Two of the four rotors on an 82 g indoor quadcopter turn anticlockwise, seen from above. We need their propeller, 40,000 a year.

- It sits directly on a plain 1.00 mm steel shaft that stands 5.5 mm out of the motor's upper face. It must hold without glue, come off for replacement, and clear that face by about 0.5 mm.
- In the hover it gives 0.2 N at about 12,600 rpm. The motor sustains 1.5 mN m.
- At full throttle it reaches about 17,200 rpm.
- A storage tray limits it to 15 mm above the motor's face and 59 mm from the axis.
- It will hit walls and furniture, and should bend before it breaks.

Polypropylene bends and recovers after a strike, and moulding gives the twisted blades in one shot from a two-plate mould.

The propeller has two blades and is 75 mm across. The small motor drives it without gears, so the blades are shallow: the angle falls from 30 degrees at the axis to 10 at the tip. The chord is widest, 9.9 mm, at mid-blade. The edges are 0.7 to 0.8 mm thick, which PP still fills.

At 17,200 rpm (1,800 rad/s) a blade of 0.22 g, centred 20 mm out, pulls with 0.00022 x 0.020 x 1,800² = 14 N. Over about 5.5 mm² at the root that is under 3 MPa.

The bore is 0.95 mm, held to 0.03 either way, so it is 0.02 to 0.08 mm tight on the shaft. It is 5 mm deep and blind: the shaft's end stops it and leaves the 0.5 mm gap. A ring-shaped groove cores the hub out from below.

The model, in CadQuery:

```python
"""Propeller CCW. z = 0 is the underside of its hub, 0.5 mm above the motor's upper face."""

from math import radians, sqrt, tan
import cadquery as cq

DRAFT = 0.6
SHAFT_OUT = 5.5
PROP_GAP = 0.5
SPINNER_D = 6.6
SPINNER_H = 7.5
SPINNER_R = 2.6
PROP_BORE = 0.95  # off a ground pin; presses on the 1 mm shaft, whose end sets the gap
PROP_GROOVE = (2.8, 4.8, 2)  # inner and outer diameter and depth of the coring
BLADE_Z = 2.9
BLADE_ROOT_ANGLE = 30
BLADE_TIP_ANGLE = 10
BLADE_EDGE = 0.8
BLADE_NOSE = 0.22  # breaks the two acute edges
BLADE = ((1.6, 5.2, 0.5), (5, 6.3, 0.4), (9.5, 7.8, 0.35), (14, 9.2, 0.3), (19, 9.9, 0.27), (24, 9.3, 0.24), (29, 8.1, 0.2),
         (33, 6.8, 0.16), (35.4, 5.8, 0.14), (36.6, 4.6, 0.11), (37.2, 3.2, 0.08), (37.5, 1.8, 0.05))  # radius, chord, crown
PROP_R = BLADE[-1][0]


def lean(height, angle=DRAFT):
    """How far a drafted face leans over that height."""
    return height * tan(radians(angle))


def turned(points):
    """A solid of revolution about z from (radius, z) corners."""
    return cq.Workplane("XZ").polyline(points).close().revolve(360, (0, 0, 0), (0, 1, 0))


def blade_slope(radius):
    """Rise of the blade's underside toward the leading edge."""
    root, tip = tan(radians(BLADE_ROOT_ANGLE)), tan(radians(BLADE_TIP_ANGLE))
    return root + (tip - root) * radius / PROP_R


slope, low = lean(BLADE_Z), lean(SPINNER_H - BLADE_Z)
inner, outer, depth = PROP_GROOVE
groove = turned([(inner / 2 - 0.05, 0), (outer / 2 + 0.05, 0), (outer / 2, depth), (inner / 2, depth)])
bore_depth = SHAFT_OUT - PROP_GAP
bore = turned([(0, 0), (PROP_BORE / 2 + 0.3, 0), (PROP_BORE / 2, 0.3), (PROP_BORE / 2, bore_depth), (0, bore_depth)])

sections = []
for radius, chord, crown in BLADE:
    rise = blade_slope(radius)
    y = chord / 2 / sqrt(1 + rise ** 2)
    at = lambda across, up: (across, BLADE_Z + rise * across + up - BLADE_EDGE / 2)
    section = (
        cq.Workplane("YZ", origin=(radius, 0, 0))
        .polyline([at(-y, BLADE_EDGE), at(-y, BLADE_NOSE), at(BLADE_NOSE - y, 0), at(y, 0), at(y, BLADE_EDGE - BLADE_NOSE), at(y - BLADE_NOSE, BLADE_EDGE)])
        .bezier([at(y - BLADE_NOSE, BLADE_EDGE), at(0.5 * y, BLADE_EDGE + 1.8 * crown), at(-0.3 * y, BLADE_EDGE + 0.8 * crown), at(-y, BLADE_EDGE)])
        .wire()
    )
    sections.append(section.val())
blade = cq.Workplane(obj=cq.Solid.makeLoft(sections))

spinner = (
    cq.Sketch()
    .polygon([(0, 0), (SPINNER_D / 2 - slope, 0), (SPINNER_D / 2, BLADE_Z), (SPINNER_D / 2 - low, SPINNER_H), (0, SPINNER_H), (0, 0)])
    .vertices(">XY")
    .fillet(SPINNER_R)
)
propeller = (
    cq.Workplane("XZ")
    .placeSketch(spinner)
    .revolve(360, (0, 0, 0), (0, 1, 0))
    .union(blade)
    .union(blade.rotate((0, 0, 0), (0, 0, 1), 180))
    .cut(groove)
    .cut(bore)
)

result = propeller
```
